In a battery module, a row of ten cells lies above a thin sheet-steel floor. The row is bolted down at its ends only; this part supports it in between.

Datum: the middle of the row on the floor's upper face, x along the row.

- The cells weigh 11.5 kg, spread over the length.
- They rest on a foam strip 44 mm wide. Its support must be flat and lie 10 mm above the floor.
- Two bars across the floor carry the row's ends. Their facing sides are at x = ±203 mm.
- The 1.5 mm steel floor is flat for 47 mm to either side of the row's middle. It must stay unpierced, because it keeps water out.
- The part is joined to the floor before the housing is coated.
- Keep it light: people carry the module.
- 60,000 are needed each year.

Left alone, the floor is too soft. An 80 mm strip of 1.5 mm sheet, carrying 113 N over 400 mm between simple supports, would sag about 20 mm.

A hat section fixes this with little steel. In 1 mm DC01, 10 mm high and 54 mm across, it has a second moment of about 1,500 mm⁴. Its own sag is 5 × 113 × 400³ / (384 × 210,000 × 1,500) = 0.3 mm, and the floor welded beneath it reduces that further.

The crown has about 50 mm of flat between its bends, enough for the 44 mm foam. Flanges bring the width to 80 mm and give the spot welds a land on each side, so no hole goes through the floor. A length of 400 mm leaves 3 mm to the bar at each end.

The section is constant and has four plain bends of 1 mm inside radius. At 60,000 a year a progressive die makes it. It is coated with the housing.

The model, in OpenSCAD:

```openscad
// Beam. Stiffens the floor under a row, whose cells lie on it

$fn = 96;

CELLS = 10;
CELL_T = 40;
PAD_GAP = 1;
END_LINER = 0.5;
CELL_PITCH = CELL_T + PAD_GAP;
STACK_L = CELLS * CELL_PITCH - PAD_GAP;
END_T = 16;
END_X = STACK_L / 2 + END_LINER + END_T / 2;
CROSS_BEAM_W = 20;
BEAM_L = 2 * END_X - CROSS_BEAM_W - 6;
BEAM_W = 54;
BEAM_H = 10;
BEAM_T = 1;
BEAM_OVERALL = 80;

// Everything below the upper face of the sheet, bends rounded
module under_hat() {
    r = BEAM_T;  // inside radius of the bends
    offset(r = -r) offset(delta = r)
        offset(r = r + BEAM_T) offset(delta = -r - BEAM_T)
            union() {
                translate([-BEAM_OVERALL, -BEAM_H])
                    square([2 * BEAM_OVERALL, BEAM_H + BEAM_T]);
                translate([-BEAM_W / 2, -BEAM_H / 2])
                    square([BEAM_W, 1.5 * BEAM_H]);
            }
}

// The section of the sheet, BEAM_T thick
module hat() {
    intersection() {
        difference() {
            under_hat();
            offset(r = -BEAM_T) under_hat();
        }
        translate([-BEAM_OVERALL / 2, 0])
            square([BEAM_OVERALL, 2 * BEAM_H]);
    }
}

rotate([90, 0, 90])
    linear_extrude(height = BEAM_L, center = true)
        hat();
```
